- Cushions a laptop's screen module and closes the gap round the picture against drips and dust. One lies in front of the module and one behind.
- Datum: the middle of the bezel's window.
- The window is 311 x 176 mm at the bezel's underside.
- The module reaches 161.5 mm to each side, 93.2 mm up and 97.8 mm down.
- Gap to fill, front and rear: 1.0 mm.
- Behind the module, a cast land 4 mm wide surrounds a clear area of 313 x 178 mm.
- The module must be able to move a little in a knock without touching metal.
- 120,000 a year, two per machine.

Something soft has to fill a 1.0 mm gap all the way round, and foam does this with little pressure on the glass. A sheet 1.5 mm thick is squeezed by a third, enough to stay in touch when the module shifts.

The ring measures 321 x 186 mm outside and 313 x 178 mm inside. Its inner edge stays 1 mm behind the window's edge, so the user doesn't see it. Its outer edge stays on the module, with 0.2 mm to spare at the top. The web is 4 mm wide, the same as the cast land. A foam ring this long and narrow is limp and stretches when handled loose, so the sheet has double-sided tape on one face, and the ring stays on the tape's liner until it is stuck to the module.

It is die-cut in one piece, so there are no joints at the corners for water to find. The two gaps are equal, and the same ring serves front and rear.

The part in CadQuery (millimetres):

```python
"""Gasket."""

import cadquery as cq

SCREEN = (311, 176)
GASKET_T = 1.5


def rounded_plate(w, d, r):
    return cq.Workplane("XY").rect(w, d).extrude(GASKET_T).edges("|Z").fillet(r)


result = rounded_plate(SCREEN[0] + 10, SCREEN[1] + 10, 1).cut(
    rounded_plate(SCREEN[0] + 2, SCREEN[1] + 2, 1)
)
```
